In a robot's hip and ankle, a fixed axle stands on the side of a plastic actuator case and carries the free end of a fork with up to 50 N across it; this piece braces the axle's foot against the case, which has only an M3 thread there. The axle's steel foot has an 8.02 mm spigot, 1.4 mm long with a 0.3 mm chamfer, under a 12 mm flange, and the M3 screw draws it down; from the axle's centre the case face is 31 mm wide, is flat from 5 mm below to 28 mm above, rounds off to 13 below and 31 above, and has M2 threads at x ±2.5 and ±8, 8 and 24 mm up. A 22 mm disc turns about the axle above the flange; eight pieces are needed a year.

A single M3 thread in plastic is a poor anchor for a side load, so the load should spread over the case and reach other threads. A flat plate under the flange does this. It is laser-cut from 1.5 mm 5052-H32, just thicker than the spigot is long, so the spigot never touches the case and the flange pulls down tight.

The bore is reamed to 8 mm, which gives the spigot a 0.02 mm press fit. Over the 1.1 mm that bears, 50 N makes 50 / (8 x 1.1) = 6 MPa, which is light for aluminium.

Two M2 screws, 24 mm up, stop the plate from turning or sliding. The nearer row at 8 mm would put their heads under the turning disc, where no screwdriver reaches them. The plate is 29 mm wide and runs from 8 mm below the axle to 29 above, so it covers nearly all the flat of the case face and stays inside the case's outline.

The model, in build123d:

```python
"""Idler bracket. Lies on the actuator case and holds the axle's steel foot in a reamed bore. The origin is the axle's centre on the case face; y runs up, toward the M2 threads."""

from build123d import *

T = 1.5
CORNER = 2
M2_CLEAR = 2.2
CASE = 31
HALF = CASE / 2
TAIL = 31
IDLER_D = 8
PAIR = 2.5
FAR = 24


def outline(*corners):
    """A polygon of corners (x, y) or (x, y, radius)."""
    with BuildSketch() as shape:
        points = [c[:2] for c in corners]
        clockwise = sum((b[0] - a[0]) * (b[1] + a[1]) for a, b in zip(points, points[1:] + points[:1])) > 0
        Polygon(*(points[::-1] if clockwise else points), align=None)
        for x, y, radius in (c for c in corners if len(c) == 3):
            fillet(shape.vertices().sort_by_distance((x, y, 0))[0], radius)
    return shape.sketch


def symmetric(*corners):
    """An outline from the corners of its +x half."""
    return outline(*corners, *[(-c[0], *c[1:]) for c in reversed(corners) if c[0]])


def holes(points, diameter=M2_CLEAR):
    with BuildSketch() as shape:
        with Locations(*points):
            Circle(diameter / 2)
    return shape.sketch


IDLER_BRACKET_HOLES = [(-PAIR, FAR), (PAIR, FAR)]

with BuildPart() as bracket:
    with BuildSketch():
        add(symmetric((HALF - 1, -IDLER_D, 6), (HALF - 1, TAIL - 2, CORNER)))
        add(holes(IDLER_BRACKET_HOLES), mode=Mode.SUBTRACT)
        Circle(IDLER_D / 2, mode=Mode.SUBTRACT)
    extrude(amount=T)

result = bracket.part
```
